Design the hanger that holds one side of a plastic gearbox under the 3 mm deck of a small indoor robot car; two of them clamp each gearbox between their faces, and 2,000 are needed a year. It drops from above through a deck opening of 10.2 x 3.2 mm, closed for the inner hangers and open at the deck's edge for the outer ones, and takes two M3 screws on its centre line, 5.5 and 23 mm below the deck's top. The gearbox must be pushed up flat against the deck before the screws are tightened. The wheel's load then presses the gearbox up against the deck, but as the wheel stands outboard it also tips the gearbox, and so pulls the inner hanger down with up to 30 N.

A flat T does the whole job: its head rests on the deck and its leg takes the screws. It is laser-cut from 3 mm MDF, which fits the 3.2 mm opening and can come from the same sheet as a 3 mm deck.

The head is 17 mm wide and 5.5 mm high. The leg is 10 mm wide, so it drops in freely, then widens to 10.3 mm over the top 3 mm and wedges in a closed 10.2 mm slot. That stops the hanger rocking.

The screw holes are 3.6 mm rather than a close fit, so the gearbox can be set against the deck before clamping. The leg ends 28.5 mm below the deck's top, leaving 3.7 mm under the lower hole. Through the upper hole, 30 N over about 19 mm² is 1.6 MPa, so strength decides nothing here. The lower corners are rounded to 2.2 mm.

The part in OpenSCAD (millimetres):

```openscad
// Motor tab. A T whose head lies on the deck at y = 0.

$fn = 96;
eps = 0.01;

M3_COARSE = 3.6;
TYRE_D = 65;
BOX_W = 22.5;
MOUNT_PITCH = 17.5;
DECK_T = 3;
SLOT_PLAY = 0.2;
AXLE_Z = TYRE_D / 2;
DECK_Z = AXLE_Z + BOX_W / 2;  // the deck lies on the gearboxes
DECK_TOP = DECK_Z + DECK_T;
TAB_W = 10;
TAB_L = 28.5;
TAB_HEAD_W = 17;
TAB_HEAD_H = 5.5;
TAB_CORNER = 2.2;
TAB_GRIP = 0.1;  // the neck widens under the head, and wedges in its slot

neck = (TAB_W + SLOT_PLAY + TAB_GRIP) / 2;

module tongue() {
    hull() {
        translate([-TAB_W / 2, -TAB_L / 2])
            square([TAB_W, TAB_L / 2]);
        for (side = [-1, 1])
            translate([side * (TAB_W / 2 - TAB_CORNER), TAB_CORNER - TAB_L])
                circle(TAB_CORNER);
    }
    polygon([
        [-TAB_W / 2, -2 * DECK_T],
        [TAB_W / 2, -2 * DECK_T],
        [neck, -DECK_T],
        [neck, TAB_HEAD_H / 2],
        [-neck, TAB_HEAD_H / 2],
        [-neck, -DECK_T]
    ]);
}

module head() {
    translate([0, TAB_HEAD_H / 2])
        offset(r = TAB_CORNER)
            square([TAB_HEAD_W - 2 * TAB_CORNER, TAB_HEAD_H - 2 * TAB_CORNER], center = true);
}

module tab() {
    difference() {
        linear_extrude(DECK_T)
            union() {
                tongue();
                head();
            }
        for (side = [-1, 1])
            translate([0, AXLE_Z - DECK_TOP + side * MOUNT_PITCH / 2, -eps])
                cylinder(d = M3_COARSE, h = DECK_T + 2 * eps);  // room to set the gearbox up against the deck, and square
    }
}

tab();
```
